- Takes up the slack of a roller chain beside a pallet shuttle's wheels by pressing on one run.
- Turns on a fixed steel sleeve, Ø20, with 36.5 mm between the frame wall and the sleeve's head.
- Chain 08B, 14.5 mm wide over its link plates. Depending on where the part is fitted, the chain's middle is 10 or 28.5 mm from the wall; one part should serve both.
- Chain speed up to 1.1 m/s, both ways, so the pressed run is sometimes the pulling one: it then bears on the part with up to about 550 N with four chains sharing the drive, 2.2 kN if one takes it all.
- No lubrication beyond what the chain brings; dust.
- Quiet running wanted, and it must not wear the chain's plates.
- 2,400 a year.

The two chain positions set the length. A plain roller 36 long reaches past the link plates in either row, and leaves 0.5 mm of end play on the sleeve.

I turn and bore it from acetal rod in one chucking, so bore and outside run true. Acetal slides on steel without oil, runs quietly, and wears before the chain does. No rolling bearing is fitted: even 2.2 kN over 20 x 36 is 3 MPa on average, and only at rare peaks. Heat at speed and wear in dust still have to be tested.

The bore is 20.25, a quarter of a millimetre loose, so that warmth and dust do not seize it. The outside is Ø30, which leaves a wall of almost 5 mm under the plates. There are no teeth or flanges: the plates' edges roll on a smooth face, and the sprockets keep the chain in line. Small chamfers break the edges.

CAD program (CadQuery, mm):

```python
"""Lane tensioner."""

import cadquery as cq

LEAD_IN = 0.5
TENSIONER_D = 30
TENSIONER_PLAY = 0.25
LANE_TENSIONER_L = 36
SLEEVE_SEAT = 20

length = LANE_TENSIONER_L

bore = (SLEEVE_SEAT + TENSIONER_PLAY) / 2
roller = (
    cq.Workplane("XY")
    .circle(TENSIONER_D / 2)
    .circle(bore)
    .extrude(length)
    .faces("<Z or >Z")
    .edges()
    .chamfer(LEAD_IN)
)

result = roller
```
